Floor of a round robot vacuum; everything mounts on it. Datum: floor under its centre, x rearward, y right, z up, mm.
1. Wheel units, mirrored: wells x−65.6…51.6, |y|96.5…139.1; pivots Ø27.6 (inner wall) and Ø8 (outer) at x−48,z34; screws (−69.5,103),(55.5,131),(34,143),(0,143), z34.
2. Roller unit: Ø6 pivots at x−12,z34, inner walls; guard x−1.5…65.5, y−82…95.
3. Caster: Ø47 swivel, Ø4 stem, x−119.
4. Side brush: axis (−96,103); screws (−115.5,80.5),(−70.5,90),(−68,53), z22.5.
5. Battery 37×68×37, x−91…−54; cover screws (−72.5,±42), z42.
6. Board, z54.5: (−127,±19),(−62,44),(−62,−68),(−103,−66).
7. Upper frame, z58: (−47,61.5),(−34.5,−61.5),(16,±151),(−139,±51).
8. Blower, z44: 38 from (−19,12) at 80°,135°,262°.
9. Bumper slides 4 on a z25 face, radius 158.5 about x3; guide pins Ø3 (−151.8,±24), stop flags 5×2.2 (−15.5,±153.6), their sensors (−2,±153.6), z32.5; return spring (−141,±7), z38.
10. Tank enters from behind: front x76, |y|132.6, foot z14; it carries the dust bin: front x64, hinges to x58.6, |y|79; dust inlet y−24…36, z27.5…44; air outlet y±40, z60…66.4; air line y100, z60.
11. Drop sensors 21×6.4, radius 151.5 at 104°,180°,256°; charging plates 20×20 at (−111,±45.5), screws (−95.5,±45.5), z19; obstacle sensors, z42: radius 134 at 123°,152°,180°,208°,237°, radius 146 at 99°; speaker, z26: 20 from (−92,−86) at 160°,340°; air pump, z22: (−15,74),(−37,74).
12. 3.3 kg, 18 mm sills, damp floors; 100,000 yearly.

So many seats that must keep their places to each other suit a single injection moulding, and ABS bears damp floors and takes thread-forming screws.

The floor is 2 mm thick. It lies 10 mm up in the middle and rises on a 160 mm radius to about 19 mm at the nose, so an 18 mm sill met squarely finds a slope and no step. The charging plates' seats stand about 5 mm out of that slope, with flanks only 25 degrees off upright. The caster's swivel lifts them over a sill met squarely, but one met aslant catches there, so each seat needs two ribs in front that slope at 35 degrees before the mould is cut.

The well walls end at z 34, the height of all the pivots. Each bearing is therefore half open, and the wheel and roller units drop in from above before a housing closes them.

The screw posts taper by 0.6 degrees so that they leave the mould. The wall in front of the tank is 2.8 mm thick at its foot, because 60 mm of height at that draft leaves only 1.5 mm at the top. Its dust inlet and air hole face rearward, across the pull, and need two slides.

The rim carries the bumper's flange, with slots that guide the bumper and limit its travel.

CAD program (CadQuery, mm):

```python
"""Chassis."""

import math
import cadquery as cq

DRAFT = 1
FINE = 0.6
WALL = 2
SCREW, SMALL = 2.6, 2.2  # thread-forming screws
BOSS = {SCREW: 5.2, SMALL: 4.5}
PILOT = {SCREW: 2.05, SMALL: 1.75}
CLEAR = {SCREW: 2.9, SMALL: 2.5}
BODY_R = 170.8
BROW_R = 159.6
FRAME_WALL = 2.2
SHOULDER = ((7, 159.4), (19, 169.7))
DECK_Z = 70.5
FLOOR_Z, DISH_X, DISH_FLAT, DISH_BEND, DISH_TOP = 10, 35, 130, 160, 20.5
NOSE_R, FLANGE_R, FLANGE_X, FLANGE_END, FLANGE_Z = 147, 158.5, 3, 1.5, 23
RIM_Z, LOW_RIM_Z = FLANGE_Z + WALL, 22
FRAME_POSTS, POST_Z = [(-47, 61.5), (-34.5, -61.5), (16, 151), (16, -151), (-139, 51), (-139, -51)], 58
CLIFF_R, CLIFF_ANGLES, CLIFF_SIZE, CLIFF_Z = 151.5, (180, 104, 256), (21, 6.4), 26.5
PAD_X = -111
PAD_Y = 45.5
PAD_SIZE = 20
PAD_Z = 9.8
PAD_TAB_Z = 19
PAD_SCREW_X = PAD_X + 15.5
BUMPER_TRAVEL = 4
BUMPER_SWAY = 1.6
FLAG_X = -18
FLAG_Y = 153.6
EYE_ANGLES, EYE_R, WALL_EYE_R, EYE_Z = (180, 152, 208, 123, 237, 99), 134, 146, 42  # obstacle sensors, the last for walls on the right
LEAF_Z = 38
LEAF_SCREWS = [(-141, 7), (-141, -7)]
BEAM_POST, BEAM_Z, NOSE_PINS = (-2, FLAG_Y), 32.5, [(-151.8, 24), (-151.8, -24)]
PIN_SPARE = 0.8
LID_TOP = 16
AXLE_X = 6
AXLE_Z = 34
ARM = 54
ARM_Y = 118.3
ARM_END_R = 13.2
PIVOT_X = AXLE_X - ARM
WELL = (-65.6, 51.6, 96.5, 139.1)
WELL_WALL = 2.3
WELL_SCREWS = [(-69.5, 103), (55.5, 131), (34, 143), (0, 143)]
SLEEVE_D = 27.6
TRUNNION_D = 8
CASTER_X = -119
CASTER_D = 49
CASTER_ROOF = 28
CASTER_TOP = 38
BRUSH_AT = (-96, 103)
BRUSH_CASE_Z, BRUSH_SCREWS = 38.5, [(-115.5, 80.5), (-70.5, 90), (-68, 53)]
BRUSH_NOTCH = (125, 142.5)  # degrees of the rim that the gear case overhangs
GUARD = (-1.5, 65.5, -82, 95)
FLOAT_X = -12
INLET, OUTLET = (-24, 36, 27.5, 44), (-40, 40, 60, 66.4)  # air ways of the bin, y and z
BATTERY, BATTERY_SCREWS = (-91, -54, -35, 35), [(-72.5, 42), (-72.5, -42)]
BOARD_Z, BOARD_SCREWS = 54.5, [(-127, 19), (-127, -19), (-62, 44), (-62, -68), (-103, -66)]
BLOWER_AT, BLOWER_Z, BLOWER_EARS = (-19, 12), (44, 56), (80, 135, 262)
SPEAKER_AT = (-92, -86)
PUMP_AT = (-26, 72)
BAY_X, BAY_Y, BAY_REAR, BAY_WALL = 56.2, 80, 75.1, 2.9
TANK_X = 76
TANK_Y = 132.6
TANK_Z = 14
AIR_PORT = (100, 60)


def polar(r, angle, about=(0, 0)):
    return about[0] + r * math.cos(math.radians(angle)), about[1] + r * math.sin(math.radians(angle))


def bearing(a, b):
    return math.degrees(math.atan2(b[1] - a[1], b[0] - a[0]))


def flipped(points):
    return [(x, -y) for x, y in points]


# An outline runs anticlockwise through bends (x, y, r, a, turn): the centre, the radius (negative in
# a hollow bend, 0 at a sharp corner), the bearing of the outward normal before the bend, and its turn.


def polygon(*corners):
    """Corners (x, y) or (x, y, radius), anticlockwise."""
    outline = []
    for k, corner in enumerate(corners):
        at = corner[:2]
        a = bearing(corners[k - 1], at) - 90
        turn = (bearing(at, corners[(k + 1) % len(corners)]) - 90 - a + 180) % 360 - 180
        r = math.copysign(sum(corner[2:]), turn)
        outline.append((*polar(-r / math.cos(math.radians(turn / 2)), a + turn / 2, at), r, a, turn))
    return outline


def rect(x0, x1, y0, y1, r=0):
    return polygon((x0, y0, r), (x1, y0, r), (x1, y1, r), (x0, y1, r))


def square(wide, high, r=0, at=(0, 0)):
    return rect(at[0] - wide / 2, at[0] + wide / 2, at[1] - high / 2, at[1] + high / 2, r)


def slot(a, b, wide):
    way = bearing(a, b)
    return [(*b, wide / 2, way - 90, 180), (*a, wide / 2, way + 90, 180)]


def oval(long, wide, at=(0, 0), angle=0):
    return slot(polar((wide - long) / 2, angle, at), polar((long - wide) / 2, angle, at), wide)


def inset(outline, by):
    return [(x, y, r - by, a, turn) if r else (*polar(-by / math.cos(math.radians(turn / 2)), a + turn / 2, (x, y)), 0, a, turn)
            for x, y, r, a, turn in outline]


def runs(outline, z):
    """Start, middle and end of each bend."""
    return [[cq.Vector(*polar(r, a + turn * t, (x, y)), z) for t in (0, 0.5, 1)] for x, y, r, a, turn in outline]


def closed(outline, z):
    spots = runs(outline, z)
    arcs = [cq.Edge.makeThreePointArc(*run) for run, bend in zip(spots, outline) if bend[2]]
    lines = [cq.Edge.makeLine(a[2], b[0]) for a, b in zip(spots, spots[1:] + spots[:1]) if (a[2] - b[0]).Length > 1e-6]
    return cq.Wire.assembleEdges(arcs + lines)


def block(outline, z0, z1, draft=DRAFT):
    """The outline at z0, extruded to z1 and narrowing by the draft (widening, if that is negative)."""
    if not draft:
        return cq.Solid.extrudeLinear(closed(outline, z0), [], cq.Vector(0, 0, z1 - z0))
    end = inset(outline, abs(z1 - z0) * math.tan(math.radians(draft)))
    (z0, low), (z1, high) = sorted([(z0, outline), (z1, end)])
    faces = [cq.Face.makeFromWires(closed(low, z0)), cq.Face.makeFromWires(closed(high, z1))]
    for (x, y, r, a, turn), bend in zip(low, high):
        if r:
            cone = cq.Solid.makeCone(abs(r), abs(bend[2]), z1 - z0, angleDegrees=abs(turn))
            start = min(a, a + turn) + (180 if r < 0 else 0)
            cone = cone.moved(cq.Location((x, y, z0), (0, 0, 1), start))
            faces += [face for face in cone.Faces() if face.geomType() == "CONE"]
    below, above = runs(low, z0), runs(high, z1)
    for k in range(len(low)):
        a, b, c, d = below[k - 1][2], below[k][0], above[k][0], above[k - 1][2]
        if (a - b).Length > 1e-6:
            faces.append(cq.Face.makeFromWires(cq.Wire.makePolygon([a, b, c, d], close=True)))
    return cq.Solid.makeSolid(cq.Shell.makeShell(faces))


def drum(d, at, z0, z1, draft=DRAFT):
    """A disc at z0, extruded and drafted likewise."""
    end = d / 2 - abs(z1 - z0) * math.tan(math.radians(draft))
    (low, r0), (high, r1) = sorted([(z0, d / 2), (z1, end)])
    foot, up = cq.Vector(*at, low), cq.Vector(0, 0, 1)
    return cq.Solid.makeCone(r0, r1, high - low, foot, up) if draft else cq.Solid.makeCylinder(r0, high - low, foot, up)


def sector(r0, r1, a0, a1, z0, z1):
    ring = drum(2 * r1, (0, 0), z0, z1).cut(drum(2 * r0, (0, 0), z0, z1, -DRAFT))
    return ring.intersect(block(polygon((0, 0), polar(2 * r1, a0), polar(2 * r1, a1)), z0, z1))


def band(outline, outer, inner, z0, z1, draft):
    return block(inset(outline, outer), z0, z1, draft).cut(block(inset(outline, inner), z0, z1, -draft))


def posts(points, d, root, tip):
    """Drafted posts, d across at the tip."""
    return [drum(d, at, tip, root, -FINE) for at in points]


def pilots(points, screw, mouth, floor):
    return [drum(PILOT[screw], at, mouth, floor, FINE) for at in points]


def box(x0, x1, y0, y1, z0, z1):
    return cq.Solid.makeBox(x1 - x0, y1 - y0, z1 - z0, cq.Vector(x0, y0, z0))


def rod(d, a, b):
    way = cq.Vector(*b) - cq.Vector(*a)
    return cq.Solid.makeCylinder(d / 2, way.Length, cq.Vector(*a), way)


def group(*solids):
    return cq.Workplane().newObject(list(solids))


BLOWER_POSTS = [polar(38, a, BLOWER_AT) for a in BLOWER_EARS]
EYE_POSTS = [*(polar(EYE_R, a) for a in EYE_ANGLES[:-1]), polar(WALL_EYE_R, EYE_ANGLES[-1])]
SPEAKER_POSTS = [polar(20, a, SPEAKER_AT) for a in (160, 340)]
PUMP_POSTS = [(PUMP_AT[0] + side * 11, PUMP_AT[1] + 2) for side in (1, -1)]


def body_plan():
    """The body's outline at its lower edge: round behind, set back under the bumper."""
    r = 8
    x, y = SHOULDER[0]
    lean = bearing(*SHOULDER) + 90
    reach = x * math.cos(math.radians(lean)) + y * math.sin(math.radians(lean))
    outer = lean - math.degrees(math.acos((reach - r) / (BODY_R - r)))
    inner = lean - math.degrees(math.acos((reach + r) / (BROW_R + r)))
    return [(0, 0, BODY_R, -outer, 2 * outer),
            (*polar(BODY_R - r, outer), r, outer, lean - outer),
            (*polar(BROW_R + r, inner), -r, lean, inner - lean),
            (0, 0, BROW_R, inner, 360 - 2 * inner),
            (*polar(BROW_R + r, -inner), -r, -inner, inner - lean),
            (*polar(BODY_R - r, -outer), r, -lean, lean - outer)]


def rear(by, x):
    """The body behind x, set in from its outline."""
    return block(inset(body_plan(), by), RIM_Z, 4).intersect(block(rect(x, 200, -200, 200), RIM_Z, 4))


def chassis_hull():
    pod = block(square(12, 31, 3, (CLIFF_R - 0.5, 0)), RIM_Z, 4)
    pods = [pod.moved(cq.Location((0, 0, 0), (0, 0, 1), a)) for a in CLIFF_ANGLES]
    return drum(2 * NOSE_R, (0, 0), RIM_Z, 4).fuse(rear(FRAME_WALL + 0.5, 2), *pods, drum(33, BRUSH_AT, RIM_Z, 4))


def chassis_room():
    """The inside of the chassis' rim."""
    return drum(2 * (NOSE_R - WALL), (0, 0), RIM_Z, 4).fuse(rear(FRAME_WALL + 0.5 + WALL, 2 + WALL))


def dish(lift):
    """All that lies above the underside, raised by lift: flat in the middle, rising to the front, hollowed round the side brush."""
    sweep = math.degrees(math.acos(1 - (DISH_TOP - FLOOR_Z) / DISH_BEND))
    arc = [polar(DISH_BEND - lift, a - 90, (DISH_FLAT, FLOOR_Z + DISH_BEND)) for a in (0, sweep / 2, sweep)]
    bowl = (
        cq.Workplane("XZ")
        .moveTo(*arc[0])
        .threePointArc(arc[1], arc[2])
        .lineTo(240, arc[2][1])
        .lineTo(240, 90)
        .lineTo(0, 90)
        .lineTo(0, arc[0][1])
        .close()
        .revolve(360, (0, 0, 0), (0, 1, 0))
        .translate((DISH_X, 0, 0))
    )
    hollow = (
        cq.Workplane("XZ")
        .polyline([(0, 0), (52, 0), (52, 7 + lift), (14, 17 + lift), (0, 17 + lift)])
        .close()
        .revolve(360, (0, 0, 0), (0, 1, 0))
        .rotate((0, 0, 0), (0, 0, 1), 142)
        .translate((*BRUSH_AT, 0))
    )
    return bowl.cut(hollow).val()


def well_plan(side):
    x0, x1, y0, y1 = WELL
    return rect(x0, x1, *sorted((side * y0, side * y1)), 4)


def well_point(at):
    """Where a rib from a screw's post meets the well's wall."""
    return min(max(at[0], WELL[0] - 0.5), WELL[1] + 0.5), min(at[1], WELL[3] + 0.5)


def well_notches(side):
    """Bearings of the wheel arm and of the roller housing, half in the chassis and half in the wheel housing."""
    inner, outer = WELL[2:]
    return [rod(d + 0.3, (x, side * y0, AXLE_Z), (x, side * y1, AXLE_Z)) for d, x, y0, y1 in
            ((SLEEVE_D, PIVOT_X, inner - 1, inner + 3.2), (TRUNNION_D, PIVOT_X, outer - 3.2, outer + 1), (6, FLOAT_X, inner - 1, inner + 3.2))]


def roller_opening():
    return block(rect(GUARD[0] - 1.6, GUARD[1] + 4, GUARD[2] - 1.4, GUARD[3] + 0.9, 4), 4, 22.5)


def gear_trough(r, y0, y1):
    """The swelling of the floor under the roller's gear."""
    return rod(2 * r, (21, y0, 45), (21, y1, 45)).intersect(box(0, 60, y0 - 1, y1 + 1, 0, 13))


def bay_windows():
    """The bin's inlet and the air line's hole, drawn toward the rear."""
    y0, y1, z0, z1 = INLET
    inlet = cq.Workplane(obj=box(BAY_X - 0.5, 200, y0 - 1.7, y1 + 1.7, z0 - 1.7, z1 + 1.7)).edges("|X").fillet(3.5)
    return [inlet.val(), rod(6, (BAY_REAR - BAY_WALL - 0.5, *AIR_PORT), (200, *AIR_PORT))]


def plate_windows(z):
    """The charging plates' openings, from their ledges to a height."""
    return [block(square(PAD_SIZE + 0.4, PAD_SIZE + 0.4, 0, (PAD_X, s * PAD_Y)), PAD_Z + 4, z, -FINE) for s in (1, -1)]


def flag_slot(side):
    """Stops a flag of the bumper both ways, and lets it swing: a push on a flank turns the bumper about its nose pins, and sends that flag back into its sensor."""
    inner, end = FLAG_Y - 1.3, FLAG_X + 5 + BUMPER_TRAVEL
    corners = [(FLAG_X, inner), (FLAG_X + BUMPER_SWAY / math.tan(math.radians(30)), inner - BUMPER_SWAY), (end, inner - BUMPER_SWAY), (end, 162), (FLAG_X, 162)]
    return polygon(*((x, side * y) for x, y in corners))


sides, top = (1, -1), DECK_Z - 0.2
x0, x1, y0, y1 = BATTERY
half = [(BAY_X, BAY_Y + BAY_WALL), (BAY_REAR - BAY_WALL, BAY_Y + BAY_WALL), (BAY_REAR - BAY_WALL, TANK_Y + 3.5), (81, TANK_Y + 3.5), (81, TANK_Y + 0.6), (BAY_REAR, TANK_Y + 0.6), (BAY_REAR, BAY_Y), (BAY_X + BAY_WALL, BAY_Y)]
pads = [(PAD_X, s * PAD_Y) for s in sides]

# Floor, rim and the flange that the bumper slides on
part = cq.Workplane("XY", origin=(0, 0, 5)).circle(180).extrude(RIM_Z - 5)
part = part.cut(group(chassis_room().intersect(dish(WALL))))

# The rim is lower behind the bumper and under the side brush's gear case, and makes room for the wheel arms
part = part.cut(group(
    block(rect(FLANGE_END, 200, -200, 200), RIM_Z, LOW_RIM_Z),
    sector(NOSE_R - 2 * WALL, BODY_R, *BRUSH_NOTCH, RIM_Z, LOW_RIM_Z),
))
part = part.cut(group(*(rod(2 * ARM_END_R + 0.8, (PIVOT_X, s * ARM_Y, AXLE_Z), (PIVOT_X, s * (ARM_Y + LID_TOP + 0.6), AXLE_Z)) for s in sides)))

# Walls of the wheel wells, the bin's bay, the battery's cradle and the front
part = part.union(group(*(band(well_plan(s), 0, WELL_WALL, AXLE_Z, 5, -FINE) for s in sides)))
part = part.union(group(block(polygon(*flipped(half), *half[::-1]), 5, top, FINE)))
part = part.union(group(band(rect(x0 - 2.4, x1 + 2.4, y0 - 2.4, y1 + 2.4, 4), 0.4, 1.8, 28, 5, -FINE)))
part = part.union(group(*(sector(NOSE_R - WALL, NOSE_R, a, b, RIM_Z, 34) for a, b in ((146, 170), (190, 240)))))

# Rails under the tank, and stops at its foot, which take its tipping moment together with the latch
part = part.union(group(*(block(rect(BAY_REAR - 1, 96, *sorted((s * 122, s * 124))), TANK_Z - 0.1, 5, -DRAFT) for s in sides)))
part = part.union(group(*(block(rect(BAY_REAR - 1, TANK_X - 0.1, *sorted((s * 126.5, s * 129))), TANK_Z + 3, 5, -FINE) for s in sides)))

# Caster housing, sensor seats and posts
part = part.union(group(
    drum(CASTER_D + 2 * WALL, (CASTER_X, 0), 9, CASTER_ROOF + WALL),
    *posts([(CASTER_X, 0)], 8, CASTER_ROOF, CASTER_TOP),
    *posts(FRAME_POSTS, 10.4, 5, POST_Z),
))
part = part.union(group(*(block(oval(CLIFF_SIZE[0] + 4, CLIFF_SIZE[1] + 3.6, polar(CLIFF_R, a), a + 90), RIM_Z - 1, CLIFF_Z) for a in CLIFF_ANGLES)))
over_caster = [p for p in BOARD_SCREWS if p[0] < CASTER_X]
seats = [(WELL_SCREWS + flipped(WELL_SCREWS), SCREW, 5, AXLE_Z), (BRUSH_SCREWS, SCREW, 5, BRUSH_CASE_Z - LID_TOP), (BATTERY_SCREWS, SCREW, 5, 42), (BLOWER_POSTS, SCREW, 5, BLOWER_Z[0]),
         (over_caster, SCREW, CASTER_ROOF, BOARD_Z), ([p for p in BOARD_SCREWS if p not in over_caster], SCREW, 5, BOARD_Z), (EYE_POSTS[:1], SMALL, CASTER_ROOF, EYE_Z), (EYE_POSTS[1:], SMALL, 5, EYE_Z),
         (LEAF_SCREWS, SMALL, CASTER_ROOF, LEAF_Z), ([(PAD_SCREW_X, s * PAD_Y) for s in sides], SMALL, 5, PAD_TAB_Z), ([BEAM_POST, *flipped([BEAM_POST])], SMALL, FLANGE_Z + 1, BEAM_Z),
         (SPEAKER_POSTS, SMALL, 5, 26), (PUMP_POSTS, SMALL, 5, 22)]
part = part.union(group(*(post for points, screw, root, tip in seats for post in posts(points, BOSS[screw], root, tip))))
ribs = [slot(at, well_point(at), 4.6) for at in WELL_SCREWS] + [slot(*flipped([at, well_point(at)]), 4.6) for at in WELL_SCREWS]
part = part.union(group(*(block(rib, AXLE_Z, 5, -FINE) for rib in ribs)))
part = part.union(group(block(rect(CASTER_X + 23.5, x0 - 1, -13, 13), 28, 5, -FINE)))

# The underside, and the outline behind
flange = drum(2 * FLANGE_R, (FLANGE_X, 0), FLANGE_Z, RIM_Z, 0).intersect(box(-200, FLANGE_END, -200, 200, 0, 90))
part = part.intersect(group(chassis_hull().intersect(dish(0)).fuse(flange, box(-200, 200, -200, 200, RIM_Z, 90))))
part = part.cut(group(block(rect(BAY_REAR + 0.2, 200, -118, 118), 30, 0), block(rect(98, 200, -200, 200), 30, 0)))
swellings = [gear_trough(40, -WELL[2] - 2.2, GUARD[2]), *(block(square(32.8, 32.8, 4.4, at), FLOOR_Z + 6.4, PAD_Z, 25) for at in pads)]
part = part.union(group(*(swelling.cut(dish(WALL / 2)) for swelling in swellings)))

# Openings in the floor
well = block(polygon((-35.5, 99.2, 3), (49, 99.2, 3), (49, 122.5, 3), (28, 122.5, 3), (28, 136.4, 3), (-35.5, 136.4, 3)), 19, 4, FINE)
part = part.cut(group(well, well.mirror("XZ")))
part = part.cut(group(
    roller_opening(),
    gear_trough(38, -WELL[2] + 0.4, GUARD[2] + 2),
    drum(CASTER_D, (CASTER_X, 0), 9, CASTER_ROOF),
    *(drum(8.4, at, 9, POST_Z - WALL) for at in FRAME_POSTS),
))
slots = [*map(flag_slot, sides), *(slot((x - 5, y), (x + BUMPER_TRAVEL + PIN_SPARE - 0.2, y), 3.4) for x, y in NOSE_PINS)]
part = part.cut(group(
    *plate_windows(9),
    *plate_windows(20),
    block(rect(-87, -40, -50, 50, 2), 9, FLOOR_Z + 0.3, 0),
    drum(13, BRUSH_AT, 16, 23),
    *(block(oval(*CLIFF_SIZE, polar(CLIFF_R, a), a + 90), CLIFF_Z, 10, FINE) for a in CLIFF_ANGLES),
    *(block(outline, FLANGE_Z - 0.2, RIM_Z + 1, 0) for outline in slots),
))

# Ledges that back the charging plates' free legs
part = part.union(group(*(block(rect(x - 12.5, x - 9.2, y - 8, y + 8), PAD_Z + 4, PAD_Z + 7.2) for x, y in pads)))

# Bearings, windows and screw holes
part = part.cut(group(
    *well_notches(1),
    *well_notches(-1),
    *bay_windows(),
    block(rect(BAY_X - 2, BAY_X + 5, OUTLET[0] - 2.2, OUTLET[1] + 2.2), top, OUTLET[2] - 2),
))
part = part.cut(group(
    drum(4.2, (CASTER_X, 0), CASTER_ROOF, CASTER_TOP, -FINE),
    *(drum(CLEAR[SCREW], at, POST_Z - WALL, POST_Z, 0) for at in FRAME_POSTS),
    *(hole for points, screw, root, tip in seats for hole in pilots(points, screw, tip, tip - (8 if screw == SCREW and tip > 30 else 6.6))),
))

result = part
```
